- Job: hold the plates and acid of a lead-acid cell, and show the acid level from outside. Heights count from the rack.
- Rack: footprint no larger than 206 x 103 mm.
- Plate pack: 11.7 kg, 191 mm wide. Its feet stand 18 mm up, with room below for shed material. It needs 89.5 mm of inside depth there, and its two faces spread by 0.5° each going up.
- Some plates stand on feet 20 mm wide, centred 72 mm either side of the middle.
- Lid: its skirt lands 334 mm up. Above that is a groove 18 mm deep and about 2.8 mm wide at its mouth, starting 1.8 mm inside the outline. The joint must stay tight to acid.
- Level marks at 293 and 317 mm, on a long side.
- Load: acid of 1.24 kg/L up to 317 mm, for 15 years.
- 20,000 a year.

The acid has to be seen, so the jar is clear SAN, injection-moulded in one piece with no seams to leak.

The pack's 0.5° spread suits the draft of a deep core, so all four walls lean by that much. The wall is 4 mm thick. At the foot the acid presses with 3.8 kPa, and a strip 192 mm long with fixed ends sees about 4.4 MPa.

Four cross ribs rise from the 4 mm floor to 18 mm, at 48 mm pitch. The outer two lie at ±72 mm, under the plate feet. Between them are 14 mm of depth for sediment.

The rim steps in to a tongue 1.8 mm thick at its root and 16 mm high. That leaves 0.4 mm of glue outside, a little more inside, and 2 mm above. Its top edge is chamfered to enter the groove.

The moulding gate sits in a dimple 3 mm deep, so its stub stays clear of the rack. The level marks are shallow round grooves that take white print.

The model, in CadQuery:

```python
"""Jar."""

from math import radians, tan
import cadquery as cq

CASE_DRAFT = 0.5
DRAFT = 1
LENGTH = 206
WIDTH = 103
CORNER_R = 8
JAR_H, FOOT_R = 334, 4
JAR_WALL, TONGUE_T, TONGUE_H, TONGUE_LEAD_IN = 4, 1.8, 16, 0.6
GATE_RECESS_D, GATE_RECESS_H = 10, 3
RIB_TOP, RIB_T, RIB_PITCH, RIBS = 18, 2.8, 48, 4
LEVELS, LEVEL_L, LEVEL_X, LEVEL_R, LEVEL_DEPTH = (293, 317), 54, 36, 0.6, 0.3


def lean(height, draft=CASE_DRAFT):
    """What a drafted wall gives way over its height."""
    return abs(height) * tan(radians(draft))


def case_outline(z, inset=0):
    """The case's footprint at height z, set in all round."""
    outline = cq.Sketch().rect(LENGTH - 2 * inset, WIDTH - 2 * inset).vertices().fillet(CORNER_R - inset)
    return cq.Workplane("XY", origin=(0, 0, z)).placeSketch(outline)


jar = case_outline(JAR_H).extrude(-JAR_H, taper=CASE_DRAFT).faces("<Z").edges().fillet(FOOT_R)
tongue = (
    case_outline(JAR_H, JAR_WALL - TONGUE_T)
    .extrude(TONGUE_H, taper=CASE_DRAFT)
    .faces(">Z")
    .edges()
    .chamfer(TONGUE_LEAD_IN)
)
cavity = case_outline(JAR_H + TONGUE_H, JAR_WALL - lean(TONGUE_H)).extrude(
    JAR_WALL - JAR_H - TONGUE_H, taper=CASE_DRAFT
)
jar = jar.union(tongue).cut(cavity)
jar = jar.faces(cq.selectors.NearestToPointSelector((0, 0, JAR_WALL))).edges().fillet(1)

# the gate lies in a dimple, clear of the rack
jar = jar.union(
    cq.Workplane(obj=cq.Solid.makeCone(GATE_RECESS_D / 2 + 1, 1, GATE_RECESS_H, cq.Vector(0, 0, JAR_WALL)))
)
jar = jar.cut(cq.Workplane(obj=cq.Solid.makeCone(GATE_RECESS_D / 2, 0, GATE_RECESS_H)))

# ribs carry the plates over the sediment space
rib_profiles = cq.Sketch().rarray(RIB_PITCH, 1, RIBS, 1).trapezoid(RIB_T, RIB_TOP - JAR_WALL, 90 - DRAFT)
ribs = (
    cq.Workplane("XZ", origin=(0, 0, (JAR_WALL + RIB_TOP) / 2))
    .placeSketch(rib_profiles)
    .extrude((WIDTH - JAR_WALL) / 2 - lean(JAR_H), both=True)
)
jar = jar.union(ribs)

# lowest and highest acid level: shallow round grooves, filled with white print
for x in (-LEVEL_X, LEVEL_X):
    grooves = (
        cq.Workplane("YZ", origin=(x, 0, 0))
        .pushPoints([(lean(JAR_H - z) - WIDTH / 2 + LEVEL_DEPTH - LEVEL_R, z) for z in LEVELS])
        .circle(LEVEL_R)
        .extrude(LEVEL_L / 2, both=True)
    )
    jar = jar.cut(grooves)

result = jar
```
